- Fills the gap between a bought swivel caster and the chassis of an indoor robot. Each of the two back casters has four such posts.
- Heights from the caster plate's top face: the chassis plate's underside is at 20 mm.
- The caster plate is 60 mm square and 2.5 mm thick. Its four 5.5 mm holes lie 22 mm from its centre lines, so 8 mm from its edges.
- The chassis plate is 5 mm steel with M5 threads in line with those holes.
- The caster carries up to 250 N when the robot is pushed back onto its rear wheels. The wheel touches the floor 18 mm off the swivel's axis, in any direction.
- Quantity: 8,000 a year.

With threads already in the chassis, the post only has to be a sleeve. One long M5 screw runs from under the caster plate through a 5.5 mm hole into the steel.

The worst post takes a quarter of the load plus its part of the offset, which is largest toward a corner: 250/4 + 250 × 18 × 1.41 / (2 × 44) = 135 N. That is about 1 MPa on its end, so strength doesn't set the diameter. The caster plate does: with 8 mm from hole to edge, a 14 mm post still rests wholly on the plate, with 1 mm to spare.

It is sawn from 14 mm aluminium bar, faced to 20 mm and drilled through. The outer edges have a 0.5 mm chamfer, so that no burr tilts the caster. It needs no thread and has no right way up.

The part in CadQuery (millimetres):

```python
"""Caster post."""

import cadquery as cq

CLEAR = {2.5: 2.9, 2.9: 3.4, 3: 3.4, 3.5: 3.9, 4: 4.5, 5: 5.5, 6: 6.6, 8: 9}
CHASSIS_Z = 109
POST_D = 14
WHEEL_D = 165
AXLE_FLATS = 13
AXLE_Z = WHEEL_D / 2
ROCKER_Z = AXLE_Z + AXLE_FLATS / 2

CASTER_POST_L = CHASSIS_Z - ROCKER_Z
EDGE = 0.5
d = POST_D
length = CASTER_POST_L
thread = 5

result = (
    cq.Workplane("XY")
    .circle(d / 2)
    .extrude(length)
    .edges("%CIRCLE")
    .chamfer(EDGE)
    .faces(">Z")
    .workplane(origin=(0, 0, length))
    .hole(CLEAR[thread])
)
```
